- Two of these, side by side, form the upper half of a spring toggle that snaps a switch on and off.
- Datum: the fixed pivot, a 5 mm pin held in the frame, on which the links swing through 46 degrees.
- Knee: a 6 mm pin 22 mm from the pivot. It carries the springs and the lower link, and must turn with both upper links as one body.
- Kick pin: 5 mm, on the same line, 11.5 mm from the pivot; also fixed to both links. If a contact welds, a lever pushes it sideways with about 1,300 N, shared by the pair.
- Room: the frame's sides are 14.4 mm apart, and the lower link, 5 mm thick, runs in the middle. That leaves 4.7 mm for each upper link.
- The joints are greased; play in them takes away contact travel.
- 2,000 a year.

Three bores in a line do the work here, so the link is a flat bar with round ends: 4 mm thick, 12 mm wide, 34 mm long. Of the 4.7 mm available, 0.7 mm remains as running clearance.

**Bores.** The pivot's is 5.1 mm and turns on its pin. The other two, 4.97 and 5.97 mm, are press fits: they tie both links and both pins into one body, so neither link can lag. All are drilled undersize after laser cutting and then reamed, because a laser's edge is too rough for these fits, and a drill alone can cut oversize by more than the 0.03 mm of interference that holds the pins.

**Strength.** Half of 1,300 N, near the middle of a 22 mm span, bends the link with 650 x 11.5 x 10.5 / 22 = 3,600 Nmm. Across the kick pin's bore that gives about 40 MPa, so mild steel S235 is enough. Around the largest bore 3 mm of metal remains on each side.

The part in CadQuery (millimetres):

```python
"""Upper link."""

import cadquery as cq

PRESS = 0.03
RUN = 0.1
DOWEL_D = 5
SPRING_PIN_D = 6
UPPER_L = 22
UPPER_T = 4
KICK_R = 11.5

UPPER_HOLES = {0: DOWEL_D + RUN, KICK_R: DOWEL_D - PRESS, UPPER_L: SPRING_PIN_D - PRESS}

link = (
    cq.Workplane("XY")
    .center(UPPER_L / 2, 0)
    .slot2D(UPPER_L + 12, 12)
    .extrude(UPPER_T / 2, both=True)
)
for x, d in UPPER_HOLES.items():
    link = link.cut(
        cq.Workplane("XY").center(x, 0).circle(d / 2).extrude(UPPER_T, both=True)
    )

result = link
```
